Design the base member for the two closed sides of an outdoor steel cabinet, 2,032 mm square, on a concrete pad. Measure x along the side from its middle, y inward from the outer face, z from the pad (mm).
- Anchors: 1/2 in, at y 38.1 and x -863.6, 558.8 and 863.6. On the opposite side they lie at the same x, toward the same end of the cabinet.
- End members: channels 70 high, outer faces at x ±1,016, flanges reaching 62 inward, but the upper one only 56 up to y 59.5. They start at y 3, and their bends have an outside radius of 6. The corners must be closed.
- Side wall: stands on z 70 and ends at x ±962, with a foot 59 deep.
- Inner frame: posts from y 67 inward, at |x| 445 to 521. The cabinet is lowered over them.
- The crane lifts the cabinet at its top.
- Rain, -30 to 40 °C.
- 300 a year.

The anchor pattern is not symmetrical, yet both sides of the cabinet need it at the same x. I therefore cut the three 14.2 mm holes in both flanges. The same piece, turned upside down, then fits the opposite side.

It is a plain channel of 3 mm S235, laser cut and folded, 70 mm high to meet the end members and the wall's foot. It is welded into the shell and painted with it. The open side faces inward. All three anchors lie beyond the inner frame's posts, so a spanner reaches them there. Flanges of 58 mm leave 9 mm to those posts as the shell comes down.

The flanges stop at x ±954, where the lower ones of the end members begin. The upper ones begin at x ±960; the wall's foot lies over the 6 mm between, and its welds close the corner. Only the web runs on to the corners, as a tongue 58 mm high. That is the flat height of the end member between its two 6 mm bends, so the tongue closes its open end but for 3 mm above and below, and 6 mm under the wall's foot, which the welds fill.

The model, in CadQuery:

```python
"""Side sill. The origin is in the middle of the back of its web: y runs outward, and the pad is at z -35."""

import cadquery as cq

SHEET = 3
HALF = 1016  # half the footprint, both ways
SILL_H = 70
FLANGE, SIDE_FLANGE = 62, 58  # of the end members, and of this sill
ANCHOR_D, ANCHOR_IN = 14.2, 38.1
SIDE_ANCHORS = (-863.6, 558.8, 863.6)


def channel(length, height, flange, t):
    """A channel along x: the back of its web on the origin, the flanges toward -y."""
    start = cq.Workplane("XY", origin=(0, -flange, 0))
    inside = (
        start.box(length, flange - t, height - 2 * t, centered=(True, False, True))
        .edges("|X and >Y")
        .fillet(t)
    )
    return (
        start.box(length, flange, height, centered=(True, False, True))
        .edges("|X and >Y")
        .fillet(2 * t)
        .cut(inside)
    )


def side_channel(height):
    """Its flanges are cut back for the end channels."""
    web = cq.Workplane("XY", origin=(0, -SHEET, 0)).box(
        2 * HALF, SHEET, height - 4 * SHEET, centered=(True, False, True)
    )
    return channel(2 * (HALF - FLANGE), height, SIDE_FLANGE, SHEET).union(web)


anchors = (
    cq.Workplane("XY")
    .pushPoints([(x, -ANCHOR_IN) for x in SIDE_ANCHORS])
    .circle(ANCHOR_D / 2)
    .extrude(SILL_H, both=True)
)

result = side_channel(SILL_H).cut(anchors)
```
